A peristaltic pump needs the part against which its rollers squeeze a silicone tube, 2.4 mm bore and 4.0 mm outside, and which swings away for loading. From the rotor's axis, x right and y up, eight rollers reach to a radius of 24.5 mm between discs 50 mm in diameter and 19 mm apart; the tube comes in and leaves at the top. The part hinges on a 5.95 mm post at (-42.5, -7), with 12.2 mm between the post's shoulder and screw head, and closes against the underside of a 4 mm pin at (32, 3.5), which ends 4.1 mm above the shoulder. A round-nosed plunger, 4.9 mm in diameter and midway between shoulder and screw head, pushes it up with 33 N from a knob at (0, -57), reaching 18.2 mm from the knob's axis; it must stay put when closed and let go on a quarter turn. The part then falls 11.6°. One is needed for each of 100 pumps a year.

Two tube walls make 1.6 mm, and a gap of about 0.8 of that seals without crushing. The track therefore has a radius of 25.8 mm, which leaves 1.3 mm at the rollers. The tab that meets the pin is milled in the same piece as the track, so the gap does not depend on the plunger.

The track presses over about 130°, so with rollers 45° apart at least two always seal. Both ends open out to let the tube in gently. The left side is also cut back so that, 11.6° down, 4.2 mm stays clear beside the rotor for the 4.0 mm tube. A 0.6 mm chamfer leads it in.

The rim is 12 mm thick to fit the post, and the web below it 6 mm. The web's lower edge has a shallow V with 10° flanks: the plunger settles in it and climbs out when turned.

6061-T6 is milled from plate and hard-anodised, because plunger and post rub on it. A 50 µm coat closes the pivot's hole by 0.05 mm, which is all its play on the post, so the hole is reamed to 6.05 mm first and ends at 6 mm.

No end mill can cut a sharp inside corner, so those beside the pivot's lug, under the tab and at the web's left end have a 2 mm radius, for a 4 mm cutter; nothing sits in these corners. The tab ends about 0.4 mm inside the web's edge: if it stood out 1.1 mm, the corner below it would have no room for that radius. The bottom of the V has a radius of 1.3 mm, less than the 2.45 mm of the plunger's nose, which therefore still rests on both flanks.

The model, in FreeCAD:

```python
"""Shoe."""

import FreeCAD as App
import Part
from FreeCAD import Vector
from math import cos, radians, sin, sqrt, tan


def polar(r, angle):
    return Vector(r * cos(radians(angle)), r * sin(radians(angle)), 0)


def prism(edges, height):
    return Part.Face(Part.Wire(edges)).extrude(Vector(0, 0, height))


def fillet_corners(shape, corners, r):
    """Round the upright edges nearest to the corners, at half the shoe's thickness."""
    edges = []
    for x, y in corners:
        middle = Vector(x, y, SHOE_T / 2)
        edges.append(min(shape.Edges, key=lambda e: e.CenterOfMass.distanceToPoint(middle)))
    return shape.makeFillet(r, edges)


ROTOR_D = 50
ROLLERS = [polar(18.5, 45 * k) for k in range(8)]
ROLLER_D = 12
TUBE_GAP = 1.3
TRACK_R = ROLLERS[0].x + ROLLER_D / 2 + TUBE_GAP
RIM_R = 31
WEB_R = 38.5
SHOE_T = 12
WEB_T = 6
PIVOT, PIVOT_D, TAB_TOP, SHOE_DROP = Vector(-42.5, -7, 0), 6, 1.5, 11.6
TUBE_WAY, SHOE_EDGE = 4.2, 0.6  # clear way between the rotor and the open shoe, and its lead-in
LOBE_X, SADDLE_Y, SADDLE_SLOPE = 8.5, -WEB_R - 0.3, 10  # the lobes are long, flat ramps, greased like the plunger
MILL_R = 2  # inside corners, for a 4 mm end mill

end, arm, lug = PIVOT.x - 6, PIVOT.y + 5.5, PIVOT.y - 6
flare, mouth = polar(TRACK_R, -15), Vector(TRACK_R + 1.3, TAB_TOP, 0)
ramp = (mouth - flare).normalize()
flare = flare - ramp * (2 * flare.dot(ramp))  # the ramp leaves the track's circle here
lifted = PIVOT - App.Rotation(Vector(0, 0, 1), SHOE_DROP).multVec(PIVOT)

# the track opens out at both ends, for the tube to enter
start = Vector(-sqrt(TRACK_R**2 - arm**2), arm, 0)
outline = Part.makePolygon([
    flare,
    mouth,
    Vector(2 * WEB_R, TAB_TOP, 0),
    Vector(2 * WEB_R, 2 * WEB_R, 0),
    Vector(-2 * WEB_R, 2 * WEB_R, 0),
    Vector(-2 * WEB_R, arm, 0),
    start,
])
track = prism([Part.Arc(start, Vector(0, -TRACK_R, 0), flare).toShape()] + outline.Edges, SHOE_T)
# the rotor's place when the shoe is down
track = track.fuse(Part.makeCylinder(ROTOR_D / 2 + TUBE_WAY, SHOE_T, lifted)).removeSplitter()
low = polar(TRACK_R, 210)
for corner, r in (((-RIM_R, arm), 2), ((low.x, low.y), 15), ((mouth.x, mouth.y), 1.5)):
    track = fillet_corners(track, [corner], r)

# rim, with the pivot's lug and the tab
outline = Part.makePolygon([
    Vector(end + 12 + MILL_R, arm - 3.5, 0),
    Vector(end + 24, arm - 3.5, 0),
    Vector(end + 24, arm, 0),
    Vector(end, arm, 0),
    Vector(end, lug, 0),
    Vector(PIVOT.x, lug, 0),
])
nose = Part.Arc(Vector(PIVOT.x, lug, 0), PIVOT + polar(6, -45), Vector(end + 12, PIVOT.y, 0))
# the inside corner beside the lug runs from the end of the nose to the arm
hollow = Vector(end + 12 + MILL_R, PIVOT.y, 0)
inside = Part.Arc(Vector(end + 12, PIVOT.y, 0), hollow + polar(MILL_R, 135), Vector(end + 12 + MILL_R, arm - 3.5, 0))
pivot_lug = prism(outline.Edges + [nose.toShape(), inside.toShape()], SHOE_T)
# the tab ends inside the web's edge, so that it leaves no corner there
tab = Part.makeBox(14, 4.5, SHOE_T, Vector(WEB_R - 0.5 - 14, TAB_TOP - 4.5, 0))
shoe = Part.makeCylinder(RIM_R, SHOE_T).multiFuse([pivot_lug, tab]).cut(track).removeSplitter()
# where the rim meets the arm and the tab
under_arm, under_tab = arm - 3.5, TAB_TOP - 4.5
shoe = fillet_corners(shoe, [(-sqrt(RIM_R**2 - under_arm**2), under_arm), (sqrt(RIM_R**2 - under_tab**2), under_tab)], MILL_R)
shoe = shoe.makeChamfer(SHOE_EDGE, [e for e in shoe.Edges if e.CenterOfMass.z > SHOE_T - 0.01])

# web
web_z = (SHOE_T - WEB_T) / 2
crest = SADDLE_Y - LOBE_X * tan(radians(SADDLE_SLOPE))  # the plunger snaps past centre into the saddle between two lobes
lobes = Part.makePolygon([
    Vector(-LOBE_X, 0, web_z),
    Vector(-LOBE_X, crest, web_z),
    Vector(0, SADDLE_Y, web_z),
    Vector(LOBE_X, crest, web_z),
    Vector(LOBE_X, 0, web_z),
    Vector(-LOBE_X, 0, web_z),
])
web = Part.makeCylinder(WEB_R, WEB_T, Vector(0, 0, web_z))
web = web.fuse(prism(lobes.Edges, WEB_T)).removeSplitter()
web = fillet_corners(web, [(-LOBE_X, crest), (LOBE_X, crest)], 1)
root = -sqrt(WEB_R**2 - LOBE_X**2)
web = fillet_corners(web, [(-LOBE_X, root), (0, SADDLE_Y), (LOBE_X, root)], 1.3)  # less than the plunger's nose
web = web.fuse(Part.makeBox(20, 17.5, WEB_T, Vector(end, arm - 17.5, web_z))).removeSplitter()
web = fillet_corners(web, [(-sqrt(WEB_R**2 - (arm - 17.5)**2), arm - 17.5)], MILL_R)
web = web.cut(track).removeSplitter()

shoe = shoe.fuse(web).removeSplitter()
shoe = shoe.cut(Part.makeCylinder(PIVOT_D / 2, SHOE_T + 2, PIVOT - Vector(0, 0, 1)))

result = shoe
Part.show(result)
```
